We need 2,000 gas connections a year for a welded purifier. Datum: the outer face of the end plate.

Outward it is a standard 1/4 inch male face seal: 9/16-18 UNF, bore 4.6 mm, round bead on 7.85 mm standing 0.4 mm proud, and nose 12.2 mm for 4.8 mm. Nothing wider than the thread may come within 15.7 mm of the tip. Installers hold it with a 5/8 inch or 16 mm spanner while they tighten the nut to about 18 N m, which loads the seal with 9.5 kN.

The plate has a 20 mm hole through 5 mm of metal, opening inside into a 36 mm well. At the outlet, a tube of 13.9 mm outside and 10 mm bore is butt-welded on, its end 10 mm inside the datum. At the inlet, a porous disc lies 13 mm inside.

Pressure is 15 bar gauge. The gas is ultra-clean, so leave no gap on its side.

The spanner has to take the 18 N m, so that the weld does not. I put a hexagon of 15.8 mm, 6 mm high, directly outside the plate. Its corners are cut to 18 mm, less than the 19.9 mm collar, so the port can enter from inside.

A 23 mm lip then stops against the plate. Pressure pushes it home, and a weld round it closes the gap on the gas side and leaves no bead near the spanner.

The inner stub is 13.9 mm, like the tube, with a 9.9 mm pilot 1 mm long that centres the joint and melts into its root. The bore widens from 4.6 to 8.3 mm over the last 8 mm, which leads into the tube and slows the gas before the porous disc.

I turn it from cold-drawn 316L bar and mill the hexagon. A 2.5 mm relief ends the thread. The seal load runs through the nose, from bead to thread. Its section is 100 mm², so 9.5 kN gives 95 MPa.

The part in OpenSCAD (millimetres):

```openscad
// Port. Face seal 1/4 male, with a spanner hexagon, a collar, a weld lip and a stub whose bore flares.

$fn = 96;
eps = 0.01;

WELD_PLAY = 0.1;  // in seats that are welded
PILOT_L = 1;  // a lip that centres a butt joint and melts into its root
PILOT_T = 0.8;
EDGE = 0.5;  // chamfers
HOLE_D = 20;
LAND = 5;
THREAD_D = 14.29;
GAS_D = 4.6;
BEAD_D = 7.85;
BEAD_H = 0.4;
BEAD_R = 2;
NOSE_D = 12.2;
NOSE_L = 4.8;
MALE_L = 15.7;
PORT_AF = 15.8;  // takes a 5/8 in or 16 mm spanner
PORT_CORNERS = 18;
PORT_HEX_H = 6;
TIP_Z = PORT_HEX_H + MALE_L;
RELIEF_W = 2.5;
THREAD_FROM = PORT_HEX_H + RELIEF_W;
THREAD_TO = TIP_Z - NOSE_L;
LEAD_IN = (THREAD_D - NOSE_D) / 2;
COLLAR_D = HOLE_D - WELD_PLAY;
LIP_D = 23;  // bears on the head under pressure, and is welded to it on the gas side
LIP_H = 2;
STUB_L = 10;
FLARE_L = 8;
HUB_BORE = 14;
STEM_D = HUB_BORE - WELD_PLAY;
STEM_BORE = 10;
STUB_PILOT_D = STEM_BORE - WELD_PLAY;
FLARE_D = STUB_PILOT_D - 2 * PILOT_T;

// Half section of a turned piece, from [diameter, z] corners.
function steps(rows) = [for (row = rows) [row[0] / 2, row[1]]];

end = -STUB_L - PILOT_L;

module section() {
    difference() {
        union() {
            polygon(steps([
                [GAS_D, end + FLARE_L], [FLARE_D, end], [STUB_PILOT_D, end], [STUB_PILOT_D, -STUB_L],
                [STEM_D, -STUB_L], [STEM_D, -LAND - LIP_H],
                [LIP_D, -LAND - LIP_H], [LIP_D, -LAND], [COLLAR_D, -LAND], [COLLAR_D, 0],
                [PORT_CORNERS, 0], [PORT_CORNERS, PORT_HEX_H - EDGE], [PORT_AF, PORT_HEX_H], [NOSE_D, PORT_HEX_H],
                [NOSE_D, THREAD_FROM], [THREAD_D, THREAD_FROM + LEAD_IN], [THREAD_D, THREAD_TO - LEAD_IN],
                [NOSE_D, THREAD_TO], [NOSE_D, TIP_Z - BEAD_H], [GAS_D, TIP_Z - BEAD_H]
            ]));
            translate([BEAD_D / 2, TIP_Z - BEAD_R])
                circle(BEAD_R);
        }
        // gas bore
        translate([0, end])
            square([GAS_D / 2, TIP_Z - end]);
    }
}

module port() {
    difference() {
        rotate_extrude()
            section();
        // spanner flats
        linear_extrude(PORT_HEX_H + eps)
            difference() {
                circle(d = HOLE_D);
                circle(r = PORT_AF / 2 / cos(30), $fn = 6);
            }
    }
}

port();
```
